Two parallel lift shafts in a transport robot must turn together, and this link joins their cranks. Each crank carries a shoulder pin 16 mm thick with 16 mm between its end faces; the pins are 780 mm apart. The link swings slowly through the cranks' ±30° and is pushed, not pulled, with 1.9 kN at full load. If the front of the lift jams, the drive can push it with 6.4 kN. It is fitted endways through an opening 26 mm wide and 52 mm high, and can't be greased afterwards. One is needed for each of 80 vehicles a year.

A pushed link fails first by buckling. I take a flat bar 30 mm high and 15 mm thick. Its weak-way inertia is 30 × 15³ / 12 = 8,440 mm⁴, so over 780 mm it buckles at about 29 kN, over four times the jam load.

The ends widen to 42 mm rounds, which still pass the 52 mm opening. Each has an 18 mm bore for a thin PTFE-lined bush on the 16 mm pin, so no grease is needed. A jam presses the bush with 6,400 / (16 × 15) = 27 MPa. The 15 mm thickness leaves 1 mm of side play on the pin.

Bar and eyes are one laser-cut S355 plate, with no weld to pull the centres out of place. The bores are reamed at 780 mm, because an error there would turn one shaft ahead of the other. Zinc plating leaves the bores bare.

CAD program (build123d, mm):

```python
"""Tie rod."""

from build123d import *

SHAFT_Y = (280, -500)
CRANK_T = 15
BUSH_D = 18
CENTRE = [(0, 0)]
CUT = Mode.SUBTRACT


def disc(d, z0, z1, at=CENTRE, mode=Mode.ADD, plane=Plane.XY):
    with Locations(*[plane.location * Pos(u, v, (z0 + z1) / 2) for u, v in at]):
        Cylinder(d / 2, abs(z1 - z0), mode=mode)


def holes(d, z0, z1, at=CENTRE, plane=Plane.XY):
    disc(d, z0, z1, at, CUT, plane)


def block(x0, x1, y0, y1, z0, z1, mode=Mode.ADD):
    with Locations(((x0 + x1) / 2, (y0 + y1) / 2, (z0 + z1) / 2)):
        Box(abs(x1 - x0), abs(y1 - y0), abs(z1 - z0), mode=mode)


eyes = [(0, 0), (SHAFT_Y[0] - SHAFT_Y[1], 0)]
with BuildPart() as part:
    block(0, eyes[1][0], -15, 15, 0, CRANK_T)
    disc(42, 0, CRANK_T, eyes)
    holes(BUSH_D, 0, CRANK_T, eyes)

result = part.part
```
